A light walking toy needs tyres that grip a table top or a hard floor. The rim is a plastic drum, 22 mm across at its outer end and drafted to 21.6 mm at the inner one. It is 12.5 mm long, including a lip 24 mm across and 1 mm thick at the outer end. The axle rides 18 mm above the floor. From the rim's outer face there are 20 mm of room before the leg. Each tyre normally carries about 0.25 N, and 11 N when a child leans on the toy. It's put on by hand, without glue, and has to stay put. There are four on each toy, so 80,000 a year.

So light a toy needs a soft tread, and 80,000 a year suits moulding, so the tyre is a black TPE. It is 36 mm across, as the axle height demands, and 15 mm wide.

It is hollow and open toward the drum, with walls of 2.3 mm, or 1.6 mm where they slope in to the beads. That saves material and cooling time, and lets it stretch by hand. The two beads measure 21.2 mm, so the drum stretches them by 2 to 4%, which holds them without glue. The tyre goes on from the drum's inner end and stops at the lip, so it needn't climb over it.

The crown falls 1.4 mm toward the edges. Two rows of 18 slanted grooves and two ring grooves shape the blocks. The slanted ones are 0.7 mm deep at the middle of the crown and the ring grooves 0.55 mm, and at least 1.5 mm of wall remains below them all.

Grooved tread and sidewalls need two slides in the mould. A core forms the hollow, and the tyre is blown off it, its bead stretching by 48%, which the soft TPE allows.

CAD program (FreeCAD, mm):

```python
"""Tyre."""

import FreeCAD as App
import Part
from FreeCAD import Vector
from math import atan2, cos, radians, sin, sqrt

WHEEL_R, TYRE_WIDTH, CROWN_DROP, SHOULDER_R, SIDEWALL_R = 18, 15, 1.4, 2.5, 13
LUGS, GROOVE_WIDTH, GROOVE_DEPTH, GROOVE_SLANT = 18, 1.5, 0.7, 25
RING_GROOVE_AT, RING_GROOVE_WIDTH = 2.5, 1  # two of them part the shoulder blocks from the middle row
TYRE_WALL, BEAD_R = 2.3, 10.6  # the tyre is hollow, and its beads are stretched over the drum
LIP_R = 12
LIP = 1
DRUM_LENGTH = 12.5

ORIGIN, X_AXIS, Z_AXIS = Vector(0, 0, 0), Vector(1, 0, 0), Vector(0, 0, 1)


def tyre_section(inset=0):
    """The tyre's outline from the beads outward, or one so far inside it. Its mid-plane is z = 0."""
    half, crown = TYRE_WIDTH / 2 - inset, WHEEL_R - inset
    outer_bead, inner_bead = half - LIP, TYRE_WIDTH - DRUM_LENGTH - half

    # the shoulder's arc touches both the crown's arc and the sidewall
    shoulder_r = SHOULDER_R - inset
    crown_r = (half**2 + CROWN_DROP**2) / (2 * CROWN_DROP)
    crown_centre = Vector(crown - crown_r, 0, 0)
    shoulder_x = crown_centre.x + sqrt((crown_r - shoulder_r)**2 - (half - shoulder_r)**2)
    shoulder_centre = Vector(shoulder_x, 0, half - shoulder_r)
    outward = (shoulder_centre - crown_centre).normalize()
    on_crown = crown_centre + outward * crown_r
    on_shoulder = shoulder_centre + (outward + Z_AXIS).normalize() * shoulder_r
    on_side = Vector(shoulder_x, 0, half)

    def below(p):
        return Vector(p.x, 0, -p.z)

    edges = [
        Part.Arc(below(on_crown), Vector(crown, 0, 0), on_crown).toShape(),
        Part.Arc(on_crown, on_shoulder, on_side).toShape(),
    ]
    edges += Part.makePolygon([
        on_side,
        Vector(SIDEWALL_R, 0, half),
        Vector(LIP_R, 0, outer_bead),
        Vector(BEAD_R, 0, outer_bead),
        Vector(BEAD_R, 0, inner_bead),
        Vector(SIDEWALL_R, 0, -half),
        below(on_side),
    ]).Edges
    edges.append(Part.Arc(below(on_side), below(on_shoulder), below(on_crown)).toShape())
    return Part.Face(Part.Wire(edges))


def tread_groove(turn):
    """One slanted groove, from just past the middle of the crown out over the shoulder."""
    floor, reach = WHEEL_R - GROOVE_DEPTH, TYRE_WIDTH / 2 / cos(radians(GROOVE_SLANT)) + GROOVE_WIDTH / 2
    side = -GROOVE_WIDTH / 2
    start, end = Vector(floor, side, -GROOVE_WIDTH / 2), Vector(floor - 2 * CROWN_DROP, side, reach)

    # the floor's arc sets out parallel to the slanted axis
    drop, rise = start.x - end.x, end.z - start.z
    floor_r = (drop**2 + rise**2) / (2 * drop)
    half_angle = atan2(rise, floor_r - drop) / 2
    middle = Vector(start.x - floor_r * (1 - cos(half_angle)), side, start.z + floor_r * sin(half_angle))

    edges = [Part.Arc(start, middle, end).toShape()]
    edges += Part.makePolygon([
        end,
        Vector(WHEEL_R + 1, side, end.z),
        Vector(WHEEL_R + 1, side, start.z),
        start,
    ]).Edges
    groove = Part.Face(Part.Wire(edges)).extrude(Vector(0, GROOVE_WIDTH, 0))
    return groove.rotated(ORIGIN, X_AXIS, turn)


outside, hollow = tyre_section(), tyre_section(TYRE_WALL)
tyre = outside.revolve(ORIGIN, Z_AXIS, 360)
tyre = tyre.cut(hollow.revolve(ORIGIN, Z_AXIS, 360)).removeSplitter()

for turn, stagger in ((GROOVE_SLANT, 90 / LUGS), (180 - GROOVE_SLANT, -90 / LUGS)):  # staggered chevrons
    groove = tread_groove(turn)
    cutters = [groove.rotated(ORIGIN, Z_AXIS, stagger + i * 360 / LUGS) for i in range(LUGS)]
    tyre = tyre.cut(cutters).removeSplitter()

rings = []
for z in (RING_GROOVE_AT, -RING_GROOVE_AT):
    base = Vector(0, 0, z - RING_GROOVE_WIDTH / 2)
    ring = Part.makeCylinder(WHEEL_R + GROOVE_DEPTH, RING_GROOVE_WIDTH, base)
    rings.append(ring.cut(Part.makeCylinder(WHEEL_R - GROOVE_DEPTH, RING_GROOVE_WIDTH, base)))
tyre = tyre.cut(rings).removeSplitter()

result = tyre
Part.show(result)
```
